Twelve of these drive a small servo motor, four in series a phase, each laid by machine round its own tooth. Distances run along the tooth from the motor's axis, or from the end of the 46.5 mm stack.

1. Turns: 58, set by the drive's voltage.
2. Resistance: at most 0.65 Ω at 20 °C; 2.4 A flows without pause.
3. Bed: 4.8 mm wide and free from 14.4 to 23.5 mm. At each end it stands 1 mm over the stack, with 1 mm corner radii.
4. The next coil lies beyond a plane 15° from the tooth's centre line. Stay 0.25 mm short of it, or 0.45 mm inside a radius of 16.5 mm.
5. Both ends finish at the rear, on 1 mm pins at 24.9 mm, 1.93 mm to each side of the centre line. They pass between a cheek 4.6 mm and a board 5.6 mm from the stack.
6. Need: 600,000 a year.

The slot widens outward, so the layers get shorter as they build up: 16, 14, 13, 8 and 7 turns, 58 in all. At a pitch of 0.566 mm, the largest size over the enamel, sixteen turns take 9.06 of the 9.1 mm bed. Each layer lies in the grooves of the last and rises only 0.49 mm.

The wire is enamelled copper, 0.5 mm bare. A turn averages about 113 mm, so the coil has 0.0172 × 6.55 / 0.196 = 0.57 Ω.

The winder steps from turn to turn in the corners of the rear heads. Wires cross there, so those heads stand higher than the front ones. An odd number of layers starts at the axis end and finishes at the yoke, or the reverse; here the first layer starts inside and the last ends at the yoke. Each tail rises to 4.9 mm from the stack, between cheek and board, and runs straight to its pin.

CAD program (CadQuery, mm):

```python
"""Coil."""

import math
import cadquery as cq

SHEET = 0.5
SHEETS = 93
STACK = SHEET * SHEETS
TOOTH_W = 4.4
YOKE = 23.7
WIRE, ENAMEL, WIRE_PITCH = 0.5, 0.025, 0.566  # the pitch is the largest size over the enamel, IEC 60317
LAYERS = ((15, 0), (0.5, 13.5), (12, 0), (0.5, 7.5), (6, 0))  # each layer's first and last place, counted from the yoke
LAYER_RISE = WIRE_PITCH * math.sqrt(3) / 2  # each layer lies in the grooves of the last
CROSSOVER = (0, 1, 1.6, 2.6, 3.2)  # how far each layer stands over the first at the rear, where the wires cross
TAIL_R, TAIL_H = 0.8, 4.9
LINER_T = 0.2
COIL_OUT, COIL_SIDE = YOKE - LINER_T, TOOTH_W / 2 + LINER_T
COIL_BED_R = 1  # the height and the corners of the bed that the coil's heads lie on
PIN_D = 1
PIN_AT = (24.9, COIL_SIDE + (WIRE_PITCH - WIRE - PIN_D) / 2)  # the first tail runs straight out along its pin


def lean(height, degrees):
    return abs(height) * math.tan(math.radians(degrees))


def coil_runs():
    """Where the wire runs through the two slots, as (place, layer), in the order of winding."""
    runs = []
    for layer, (first, last) in enumerate(LAYERS):
        for turn in range(round(abs(last - first)) + 1):
            x = COIL_OUT - (first + math.copysign(turn, last - first) + 0.5) * WIRE_PITCH
            runs += [(cq.Vector(x, side * (COIL_SIDE + WIRE_PITCH / 2 + layer * LAYER_RISE)), layer) for side in (1, -1)]
    return runs


def corner(start, before, after, radius, traverse=0.0):
    """A quarter turn from one direction to another: an arc's three points, or a curve's four if the wire moves along the tooth meanwhile."""
    centre = start + after * radius
    end = centre + before * radius + cq.Vector(traverse, 0)
    handle = 4 / 3 * lean(radius, 22.5)
    return [start, start + before * handle, end - after * handle, end] if traverse else [start, centre + (before - after).normalized() * radius, end]


def coil_tail(run):
    """From its slot a tail rises past the heads and runs over them to lie against its pin: its bend and its straight, away from the stack."""
    rear, to_pin, off = cq.Vector(0, 0, -1), cq.Vector(PIN_AT[0], math.copysign(PIN_AT[1], run.y)) - run, (PIN_D + WIRE) / 2
    angle = math.atan2(to_pin.y, to_pin.x) + math.copysign(math.asin(off / to_pin.Length), run.y)
    out = cq.Vector(math.cos(angle), math.sin(angle))
    bend = corner(run + rear * (STACK / 2 + TAIL_H - TAIL_R), rear, out, TAIL_R)
    return [bend, [bend[2], bend[2] + out * (math.sqrt(to_pin.Length ** 2 - off ** 2) + PIN_D / 2 - TAIL_R)]]


def coil_heads():
    """Front and rear in turn: the runs that each head joins, its height from the middle of the stack, its corners' radius, and the traverse in each corner."""
    runs, first_r, heads = coil_runs(), COIL_BED_R + WIRE_PITCH / 2, []
    for k, ((a, below), (b, layer)) in enumerate(zip(runs, runs[1:])):
        rise = CROSSOVER[below] + (layer - below) * WIRE_PITCH if k % 2 else layer * LAYER_RISE
        first = 0 if layer > below else (b.x - a.x) / 2  # a wire that climbs to the next layer first rises clear
        heads.append((a, b, STACK / 2 + first_r + rise, first_r + below * LAYER_RISE, (first, b.x - a.x - first)))
    return heads


def coil_path():
    """The wire's centre line about the middle of the stack, as the points of its lines and corners."""
    runs = coil_runs()
    path = [points[::-1] for points in coil_tail(runs[0][0])[::-1]]
    for k, (a, b, top, radius, (first, second)) in enumerate(coil_heads()):
        out, across = (cq.Vector(0, 0, -1), cq.Vector(0, 1)) if k % 2 else (cq.Vector(0, 0, 1), cq.Vector(0, -1))
        up = corner(a + out * (top - radius), out, across, radius, first)
        down = corner(b + out * top - across * radius - cq.Vector(second, 0), across, out * -1, radius, second)
        path += [[path[-1][-1], up[0]], up, [up[-1], down[0]], down]
    tail = coil_tail(runs[-1][0])
    return [*path, [path[-1][-1], tail[0][0]], *tail]


kinds = {2: cq.Edge.makeLine, 3: cq.Edge.makeThreePointArc, 4: lambda *points: cq.Edge.makeBezier(list(points))}
pieces = coil_path()
path = cq.Wire.assembleEdges([kinds[len(points)](*points) for points in pieces])
start, towards = pieces[0]
coil = (
    cq.Workplane(cq.Plane(origin=start, normal=towards - start))
    .circle(WIRE / 2 + ENAMEL)
    .sweep(cq.Workplane(obj=path), transition="transformed", clean=False)
)

result = coil
```
